The pinion of a rack-driven carriage must be set toward its rack by up to 4 mm each way, then held fast. Design the plate that carries its gearbox and makes this move. The datum is the gearbox axis on the carriage's top face; x points at the rack.

The carriage has a 128 mm hole there and four M12 threads at x ±50, y ±102. The gearbox has a 120 mm spigot and a 140 mm square flange with four 11 mm holes on a 165 mm circle. A jack screw pushes toward +x, 10 mm above the carriage; its holder's face stands at x -91. The pinion works 140 mm below the datum, with up to 11 kN along y and 4 kN away from the rack. 150 a year.

A flat plate clamped by four M12 screws in slots can slide and then hold by friction. The resultant of 11 and 4 kN is 11.7 kN. Four M12 screws of class 12.9, at about 60 kN each and a friction of 0.15, hold 36 kN. Their 18 mm heads alone would bear on about 25 mm² beside a 14.5 mm slot, at 2400 MPa, and sink in. Each head therefore needs a hardened washer, 35 mm across and 5 mm thick.

The slots are 14.5 wide and 8 mm longer than a round hole, which gives the 4 mm each way. The plate is S355, 170 x 250 x 20 mm. Its edge lies at x -85, so 2 mm remain to the jack's holder when it is fully back. The jack screw meets that edge at mid-thickness and does not tip the plate.

A 120 mm bore centres the gearbox, and four M10 threads go right through. The outline and slots are laser cut from ground plate. The plate is then held by its slots while the bore is cut, so that the bore lies true to them.

The part in OpenSCAD (millimetres):

```openscad
// Drive slide.

$fn = 192;

LEAD_IN = 0.5;
GEARBOX_NOSE = 120;
GEARBOX_PCD = 165;
GEARBOX_TAP = 10;
SLIDE_W = 170;
SLIDE_L = 250;
SLIDE_T = 20;
SLIDE_R = 8;
SLIDE_BOLTS = [100, 204];
SLIDE_SLOT = 14.5;
SLIDE_WAY = 4;  // the drive slides so far each way to set the mesh
eps = 0.01;

// Places on a bolt circle; they straddle the axes.
module ring(pcd, count) {
    for (k = [0 : count - 1])
        rotate([0, 0, 180 / count + 360 * k / count])
            translate([pcd / 2, 0, 0])
                children();
}

// A through bore with a lead-in at its top face, z = 0.
module bored(d, depth) {
    r = d / 2;
    rotate_extrude()
        polygon([
            [0, -depth - eps],
            [r, -depth - eps],
            [r, -LEAD_IN],
            [r + LEAD_IN + eps, eps],
            [0, eps]
        ]);
}

module tapped_through(size, wall) {
    translate([0, 0, -wall - eps])
        cylinder(d = size, h = wall + 2 * eps);
}

module slot(centers, d) {
    hull()
        for (x = [-centers / 2, centers / 2])
            translate([x, 0])
                circle(d = d);
}

module slide_outline() {
    difference() {
        offset(r = SLIDE_R)
            square([SLIDE_W - 2 * SLIDE_R, SLIDE_L - 2 * SLIDE_R], center = true);
        for (x = [-1, 1], y = [-1, 1])
            translate([x * SLIDE_BOLTS[0] / 2, y * SLIDE_BOLTS[1] / 2])
                slot(2 * SLIDE_WAY, SLIDE_SLOT);
    }
}

difference() {
    linear_extrude(height = SLIDE_T)
        slide_outline();

    // gearbox seat
    translate([0, 0, SLIDE_T]) {
        bored(GEARBOX_NOSE, SLIDE_T);
        ring(GEARBOX_PCD, 4)
            tapped_through(GEARBOX_TAP, SLIDE_T);
    }
}
```
